- Rear half of a hand-held electronic pipette's housing. In mm: x across, y up the display face, d behind it.
- Piston's axis: the face leans back 22° from it. The face's origin lies 7 in front of the axis and 286 above the tip's end. Measured up the axis from there, the grip ends at 173 and the chassis's plate, which rests on this shell, has its underside at 219.8.
- Front shell: seam at d=8 beside the display. Screw bosses at (±9.5, 51.6), (±9.5, -9.9), (±8.8, -84); the last pair also clamps the chassis's 2.4 tabs, centred at d=41.5.
- Board: back at d=7.2, pressed by keys with 3.5 N near (±10.7, 15).
- Battery: 25×30×11, centred at (0, 38.5), front at d=18; connector 8×2.8 at (0, 34).
- Battery door: 27.3×40.5, centred at (0, 34.9), underside at d=31.2, screw at (0, 19.8), tongue 6×2.4×1.1 beneath it at (0, 55.3).
- Trigger: 4.2 stem at (0, 5.2), stop face at d=32, travel 0.8, squeezed with 40 N.
- Finger hook: root 15×6.6 at (0, -16), d=40, with a tenon 10×3.6×1.2 and a screw from inside; 45 N upward, 12 behind it.
- Seam openings: 3 mm contacts at y=34.6, USB 11.6×8.8 on top, its cover's 1.6 tether at x=8.6.
- Two corner pads, 3.2 wide, at d=23.
- Wiped with 70% ethanol. 10,000 a year.

This shell closes the pipette, houses the battery and takes hard loads at trigger and hook. It is injection moulded in PC-ABS, which is tough and holds tapping screws. Bay, wells and bosses all lie along d, so the mould needs no slides. A 1 mm lip enters the front shell to align the seam.

The bay is 25.6 mm wide, which leaves the battery 0.3 mm a side. The two upper screw wells open in its floor, so the battery hides them. Two 2.2 mm pins back the board beside the keys.

The trigger's guide is 17.4 mm long, about four stem diameters, so an off-centre pull doesn't jam it. Its end is the stop: 40 N on a ring 6.6 mm outside and 4.7 mm inside, 16.8 mm², gives 2.4 MPa. A cross rib ties the guide to both sides.

The hook's seat flares into the skin, to spread up to 45 × 12 = 540 N mm.

The part in CadQuery (millimetres):

```python
"""Rear shell. x runs across, y up the face and z out of it, so d is -z.

What UPRIGHT moves is drawn in the pipette's own axes: z up the piston's axis from the tip's end, y to the back.
"""

import math
import cadquery as cq

TILT = 22
FACE_UP = cq.Vector(0, math.sin(math.radians(TILT)), math.cos(math.radians(TILT)))
FACE_OUT = cq.Vector(0, -math.cos(math.radians(TILT)), math.sin(math.radians(TILT)))
HEAD = cq.Plane((0, -7, 286), (1, 0, 0), FACE_OUT)
UPRIGHT = cq.Location(HEAD).inverse
ROWS = [(-112, 12.4, 39, 53, 73, 2.5, 2.3), (-66, 13.7, 18.5, 34.2, 55.2, 2.7, 2.3), (-36, 14.3, 5.5, 22.1, 43.7, 2.7, 2.4),
        (-24, 14.9, 0.6, 17.8, 39.4, 2.7, 2.6), (-12, 16.4, -3, 14.4, 36, 2.8, 3.1), (0, 18.7, -4.3, 11.5, 34.2, 3, 4),
        (15, 21, -4.3, 9.2, 33.5, 3.2, 5), (35, 22.2, -4.3, 8, 33.5, 3.4, 5.5), (53.5, 22.2, -4.3, 8, 33.5, 3.4, 5.5)]
CROWN_R = 7
CROWN = [(0.43, 0.11, 0.9, 0.97), (0.71, 0.34, 0.7, 0.88), (0.9, 0.7, 0.42, 0.62), (1, 1.4, 0.12, 0.08)]  # rise, inset, share of both depths
TOP, SEAM = ROWS[-1][0] + CROWN_R, ROWS[-1][3]
WALL, DRAFT, RIM, LIP = 1.6, 1.5, 0.85, 1
GRIP_Z = 173
PAD_AT, PAD_R, PAD_W, PAD_T, PAD_DEPTHS = (14, 52.4), 7.6, 3.2, 5, (3.3, 23)
CONTACT_Y = 34.6
CONTACT_D = 3
TAIL_D = 1.6
USB_W, USB_H, USB_DEPTH = 11.6, 8.8, 8.5  # room for a micro USB B plug's overmould of 10.6 x 8.5
TETHER_X, TETHER_D = 8.6, 1.6
BOARD_T, BOARD_BACK = 1, SEAM - TAIL_D / 2
BOARD_FRONT = BOARD_BACK - BOARD_T
BOARD_PROPS = [(-13.2, 19), (13.2, 19)]  # back the board behind the keys
TRIGGER_SWITCH = (6.2, 6.2, 2.6, 4.3, 3, 1.2)
BAY_FLOOR = 18
FLOOR_T = 1.4
BAY_W, BAY_Y0, BAY_Y1, BAY_WALL, DOOR_DEPTH, TONGUE_W = 25.6, 15.5, 54.3, 1.5, 31.2, 6
PINS_AT = (0, 34)
PINS_BODY = (8, 2.8, 9.8)
DOOR_SCREW = (0, 19.8)
DOOR_SEAT = 31.6
EAR_AT, EAR_R, TRIGGER_Y0, TRIGGER_Y1, TRIGGER_GAP, BRIDGE_T = (-0.3, 12.3), 4.1, -5.3, 12, 0.25, 2.4
STEM_Y, STEM_D, GUIDE_D, TRIGGER_SEAT, TRIGGER_TRAVEL, TRIGGER_LASH, TRIGGER_ROOM, WASHER_T = 5.2, 4.2, 6.6, 32, 0.8, 0.1, 0.6, 0.5
HOOK_Y = -16
HOOK_DEPTH = 40
HOOK_TENON = (10, 3.6, 1.2)
HOOK = [(0, 0, 0, 15, 6.6), (1, 5, 8, 14.4, 4.6), (1.2, 10, -2, 14, 4.2), (-0.8, 19, -24, 14, 4), (-5.6, 25.7, -48, 13, 3.8),
        (-9, 28.2, -60, 9.5, 3), (-10.7, 29, -65, 3, 1.2)]  # y, depth, turn, width, thickness
PILOT = 1.55
CLEAR = 2.2
BOSS_D = 4.2
WELL_D = 4.2
WELL_FLOOR = 1.2
SCREW_HEAD = 1.66
pair = lambda x, y: [(-x, y), (x, y)]
TOP_SCREWS = pair(9.5, 51.6)
NECK_SCREWS = pair(9.5, -9.9)
GRIP_SCREWS = pair(8.8, -84)
TAB_T = 2.4
GRIP_SEAT, HOOK_SEAT = 49.5, HOOK_DEPTH - HOOK_TENON[2] - WELL_FLOOR
tab_depth = lambda places: (HEAD.origin.y + places[0][1] * FACE_UP.y) / FACE_OUT.y  # where these screws pass the piston's axis
MOTOR_Z = 223
PLATE_T = 3.2
STEM_END = BOARD_BACK + TRIGGER_SWITCH[3] + TRIGGER_LASH + SCREW_HEAD + WASHER_T
BASE = (True, True, False)


def posts(places, d, start, end, draft=0.7):
    """Round bosses or pins along the pull, d across at the depth start and growing toward end."""
    far = d + 2 * abs(end - start) * math.tan(math.radians(draft))
    post = (cq.Workplane("XZ").polyline([(0, -start), (d / 2, -start), (far / 2, -end), (0, -end)]).close()
            .revolve(360, (0, 0, 0), (0, 1, 0)).val())
    return cq.Workplane(obj=cq.Compound.makeCompound([post.moved(cq.Location((x, y, 0))) for x, y in places]))


def drawn(outline, start, end, draft=1):
    """A flat outline carried from one depth to another, shrinking by the draft."""
    return cq.Workplane("XY", origin=(0, 0, -start)).placeSketch(outline).extrude(start - end, taper=draft)


def rounded(w, h, r, at=(0, 0)):
    return cq.Sketch().push([at]).rect(w, h).reset().vertices().fillet(r)


def running(steps):
    """The sums of the steps so far, from 0."""
    run = [0]
    for step in steps:
        run.append(run[-1] + step)
    return run


def reached(run, s):
    """How many of the running sums are not past s."""
    return sum(r <= s for r in run)


def even(rows, count=44):
    """Rows at steps that shorten toward the last, on curves through the given ones that never overshoot them."""
    steps = [math.hypot(b[0] - a[0], b[1] - a[1], (b[4] - a[4]) / 2) for a, b in zip(rows, rows[1:])]
    rates = [[(v - u) / h for u, v in zip(a, b)] for a, b, h in zip(rows, rows[1:], steps)]
    slopes = [rates[0], *([2 * p * q / (p + q) if p * q > 0 else 0 for p, q in zip(a, b)] for a, b in zip(rates, rates[1:])), rates[-1]]
    run = running(steps)
    for i in range(count):
        s = run[-1] * (1 - (1 - i / (count - 1)) ** 1.2)
        k = min(reached(run, s), len(steps)) - 1
        t, h = (s - run[k]) / steps[k], steps[k]
        yield [(1 + 2 * t) * (1 - t) ** 2 * a + t * (1 - t) ** 2 * h * p + t * t * (3 - 2 * t) * b + t * t * (t - 1) * h * q
               for a, b, p, q in zip(rows[k], rows[k + 1], slopes[k], slopes[k + 1])]


def laid(inset):
    """The housing's rows, so far inside its skin, closed by the crown."""
    rows, radius = [], CROWN_R - inset
    for before, (y, half, front, seam, back, *full), after in zip([ROWS[0], *ROWS], ROWS, [*ROWS[1:], ROWS[-1]]):
        across = lambda i: inset * math.hypot(1, (after[i] - before[i]) / (after[0] - before[0]))
        rows.append((y, half - across(1), front + across(2), seam, back - across(4), *full))
    y, half, front, seam, back, *full = rows[-1]
    return list(even(rows + [(y + radius * rise, half - radius * side, seam + (front - seam) * f, seam, seam + (back - seam) * b, *full)
                             for rise, side, f, b in CROWN]))


def arch(y, half, foot, crest, n, spans=16):
    """Half a section: a superellipse from the depth foot to crest, which leans in by the draft."""
    lean = math.tan(math.radians(DRAFT)) * abs(foot - crest)
    turns = [k * math.pi / 400 for k in range(401)]
    rise = [0, *(math.sin(t) ** (2 / n) for t in turns[1:-1]), 0]
    fine = [cq.Vector((half - lean * r) * math.copysign(abs(math.cos(t)) ** (2 / n), math.cos(t)), y, -foot - (crest - foot) * r)
            for t, r in zip(turns, rise)]
    run = running((b - a).Length for a, b in zip(fine, fine[1:]))
    points = [fine[0]]
    for k in range(1, spans):
        s = run[-1] * k / spans
        i = reached(run, s) - 1
        points.append(fine[i] + (fine[i + 1] - fine[i]) * ((s - run[i]) / (run[i + 1] - run[i])))
    points.append(fine[-1])
    ways = [cq.Vector(-lean, 0, way * (foot - crest)).normalized() * (run[-1] / spans) for way in (1, -1)]
    return cq.Wire.assembleEdges([cq.Edge.makeSpline(points, tangents=ways, parameters=list(range(spans + 1)), scale=False),
                                  cq.Edge.makeLine(fine[-1], fine[0])])


def form(inset=0, past=0):
    """The rear half of the housing's body, inset from its skin and reaching past the seam."""
    return cq.Workplane(obj=cq.Solid.makeLoft([arch(y, half, seam - past, back, n_back)
                                               for y, half, _, seam, back, _, n_back in laid(inset)]))


def lap(inset, high):
    """The step along the seam by which the rear shell enters the front one."""
    return cq.Solid.makeLoft([cq.Wire.makePolygon([cq.Vector(half, y, -seam - 0.6), cq.Vector(half - 0.06, y, high - seam),
                                                   cq.Vector(0.06 - half, y, high - seam), cq.Vector(-half, y, -seam - 0.6)], close=True)
                              for y, half, _, seam, *_ in laid(inset)])


def below_grip():
    return cq.Workplane("XY", origin=(0, 0, GRIP_Z - 100)).box(200, 300, 100, centered=BASE).val().moved(UPRIGHT)


def pad_outline(width):
    w = width / 2

    def at(turn, out=0, on=0):
        c, s = math.cos(math.radians(turn)), math.sin(math.radians(turn))
        return ((PAD_R + out) * c - on * s, (PAD_R + out) * s + on * c)

    return (cq.Sketch()
            .arc(at(-8, w), at(45, w), at(98, w))
            .arc(at(98, w), at(98, 0, w), at(98, -w))
            .arc(at(98, -w), at(45, -w), at(-8, -w))
            .arc(at(-8, -w), at(-8, 0, -w), at(-8, w))
            .assemble())


PAD_PLACES = [cq.Location((PAD_AT[0], PAD_AT[1], 0)), cq.Location((-PAD_AT[0], PAD_AT[1], 0), (0, 0, 1), 90)]


def pad_seats(width, start, end):
    seat = drawn(pad_outline(width), start, end, -1).val()
    return cq.Workplane(obj=cq.Compound.makeCompound([seat.moved(place) for place in PAD_PLACES]))


def trigger_blank(gap=0, travel=0):
    """The trigger's side view, right across the neck: a round ear, and a wing that widens to the back."""
    (y, depth), r = EAR_AT, EAR_R + gap
    top, foot, ear = TRIGGER_Y1 + gap, TRIGGER_Y0 - gap, travel - depth
    return (cq.Workplane("YZ", origin=(-30, 0, 0))
            .moveTo(y - r, ear)
            .threePointArc((y, ear + r), (y + r, ear))
            .polyline([(y + r + 0.1, ear - 4.4), (top - 3.2, ear - 9), (top - 0.3, ear - 15), (top, -45), (foot, -45),
                       (foot + 0.4, ear - 8), (y - r - 0.1, ear - 3)], includeCurrent=True)
            .close()
            .extrude(60)
            .edges(cq.selectors.BoxSelector((-1, -30, -40), (1, 30, ear - 1)))
            .fillet(3))


def seam_notches():
    """What both shells leave open at the seam: for the contacts, the socket and its cover's tether."""
    contacts = cq.Solid.makeCylinder(CONTACT_D / 2 + 0.05, 60, cq.Vector(-30, CONTACT_Y, -SEAM), cq.Vector(1, 0, 0))
    w, front, back = USB_W / 2, USB_H / 2 - USB_DEPTH, -USB_H / 2 - USB_DEPTH
    mouth = [(w, front), (w + 0.1, -SEAM), (w, back), (-w, back), (-w - 0.1, -SEAM), (-w, front)]
    tether = cq.Solid.makeCylinder(TETHER_D / 2 + 0.05, 4, cq.Vector(TETHER_X, TOP - 3, -SEAM), cq.Vector(0, 1, 0))
    return cq.Workplane("XZ", origin=(0, TOP - 3.5, 0)).polyline(mouth).close().extrude(-8).add(contacts).add(tether)


def gusset(x, root, edge):
    """A rib on the grip's wall; root and edge are (y, lowest z, highest z)."""
    ends = [cq.Wire.makePolygon([cq.Vector(x - t, y, z0), cq.Vector(x + t, y, z0), cq.Vector(x + t, y, z1), cq.Vector(x - t, y, z1)], close=True)
            for (y, z0, z1), t in ((root, 0.8), (edge, 0.65))]
    return cq.Solid.makeLoft(ends, True).moved(UPRIGHT)


def bay_outline(grow=0):
    return rounded(BAY_W + 2 * grow, BAY_Y1 - BAY_Y0 + 2 * grow, 0.6 + grow, (0, (BAY_Y0 + BAY_Y1) / 2))


HOUSING_SCREWS = [(TOP_SCREWS, BOARD_BACK + 1), (NECK_SCREWS, BOARD_BACK + 1), (GRIP_SCREWS, GRIP_SEAT)]  # places, depth of the head


def rear_openings():
    openings = drawn(bay_outline(), BAY_FLOOR, 36, -0.6).add(drawn(bay_outline(1), DOOR_DEPTH, 36, -2))
    for places, seat in HOUSING_SCREWS:
        openings = openings.add(posts(places, WELL_D, seat, seat + 28))
    return (openings
            .add(drawn(rounded(HOOK_TENON[0] + 0.1, HOOK_TENON[1] + 0.1, 1, (0, HOOK_Y)), HOOK_DEPTH - HOOK_TENON[2], 45, -1))
            .add(pad_seats(PAD_W + 0.1, PAD_DEPTHS[1] - PAD_T / 2, 36)))


def trigger_well():
    y0, y1 = TRIGGER_Y0 - TRIGGER_GAP, TRIGGER_Y1 + TRIGGER_GAP
    return drawn(rounded(17.5, y1 - y0 - 0.8, 0.5, (0, (y0 + y1) / 2)), BAY_FLOOR, 40, -1)


def stem_bore():
    return posts([(0, STEM_Y)], STEM_D + 0.2, STEM_END - 0.1, TRIGGER_SEAT, 0.5)


def tongue_slot():  # for the door's tongue
    return drawn(rounded(TONGUE_W + 0.4, 3, 0.3, (0, BAY_Y1 + 1)), DOOR_DEPTH, BAY_FLOOR - FLOOR_T - 1, -0.6)


def hook_pocket():
    return drawn(rounded(11, 4.4, 2, (0, HOOK_Y)), HOOK_SEAT, 30, -1)


def door_boss():
    return (posts([DOOR_SCREW], BOSS_D, DOOR_SEAT - 1, BAY_FLOOR - 0.5)  # its rib holds the battery over its connector
            .union(drawn(rounded(1.2, 8.4, 0.3, (0, DOOR_SCREW[1] - 1.1)), DOOR_SEAT - 1, BAY_FLOOR - 0.5, -0.5))
            .cut(posts([DOOR_SCREW], PILOT, DOOR_SEAT - 7.5, DOOR_SEAT)))


floor = BAY_FLOOR - FLOOR_T
room = (
    form(WALL, 1.6)
    .cut(pad_seats(PAD_W + 2.6, PAD_DEPTHS[1] - PAD_T / 2 - 1.5, 36))
    .cut(drawn(bay_outline(BAY_WALL), floor, 36, -0.6))
    .cut(posts(GRIP_SCREWS, WELL_D + 2, GRIP_SEAT - WELL_FLOOR, 70))
    .cut(posts(GRIP_SCREWS, BOSS_D, tab_depth(GRIP_SCREWS) + TAB_T / 2, GRIP_SEAT))
)
for x in (-3.1, 3.1):  # shoulders under the chassis's plate
    room = room.cut(gusset(x, (19, MOTOR_Z - PLATE_T - 10, MOTOR_Z - PLATE_T), (12, MOTOR_Z - PLATE_T - 2, MOTOR_Z - PLATE_T)))

guide = (  # a bridge behind the trigger takes a hard squeeze
    drawn(rounded(15, BAY_Y0 - TRIGGER_Y0 + 0.8, 0.5, (0, (BAY_Y0 + TRIGGER_Y0) / 2 - 1.3)), BAY_FLOOR - BRIDGE_T, 36, -0.6)
    .union(drawn(rounded(36, 1.2, 0.3, (0, TRIGGER_Y0 - 1.1)), BAY_FLOOR - BRIDGE_T, 36, -0.6))  # a rib ties it to the screws' wells and both sides
    .intersect(form(WALL / 2))
    .cut(trigger_well())
    .union(posts([(0, STEM_Y)], GUIDE_D + 0.4, STEM_END, floor + 0.5, 1))
    .union(posts([(0, STEM_Y)], GUIDE_D, TRIGGER_SEAT - TRIGGER_TRAVEL, BAY_FLOOR - 0.5, 0.5))  # guides the whole stem; its end is the trigger's stop
)

wells = (
    posts(NECK_SCREWS, WELL_D + 2, BOARD_FRONT, 40)
    .intersect(form(0.3, 10))
    .union(posts(TOP_SCREWS, WELL_D + 2, BOARD_BACK, floor + 0.5))
    .union(posts(BOARD_PROPS, 2.2, BOARD_BACK, floor + 0.5))
)

shell = (
    form()
    .union(lap(RIM + 0.08, LIP))
    .union(drawn(rounded(HOOK[0][3], HOOK[0][4], 3.2, (0, HOOK_Y)), HOOK_DEPTH, HOOK_DEPTH - 7, -18))  # the hook's foot
    .cut(room)
    .cut(seam_notches())
    .cut(trigger_blank(TRIGGER_GAP, TRIGGER_ROOM))
    .cut(below_grip())
    .cut(cq.Workplane("XY", origin=(0, CONTACT_Y, -SEAM)).box(60, CONTACT_D + 0.1, LIP + 1, centered=BASE))
    .cut(cq.Workplane("XY", origin=(TETHER_X, TOP - 1, -SEAM)).box(TETHER_D + 0.1, 4, LIP + 1, centered=BASE))
    .union(guide.add(wells))
    .cut(rear_openings())
    .union(door_boss())
    .cut(drawn(rounded(PINS_BODY[0] + 0.6, PINS_BODY[1] + 0.6, 0.4, PINS_AT), BAY_FLOOR + 0.1, floor - 1, -3))  # for the battery's connector
    .cut(tongue_slot())
    .cut(hook_pocket())
    .cut(stem_bore())
)
for places, seat in [*HOUSING_SCREWS, ([(0, HOOK_Y)], HOOK_DEPTH)]:
    shell = shell.cut(posts(places, CLEAR, seat + 0.1, seat - 8))

result = shell
```
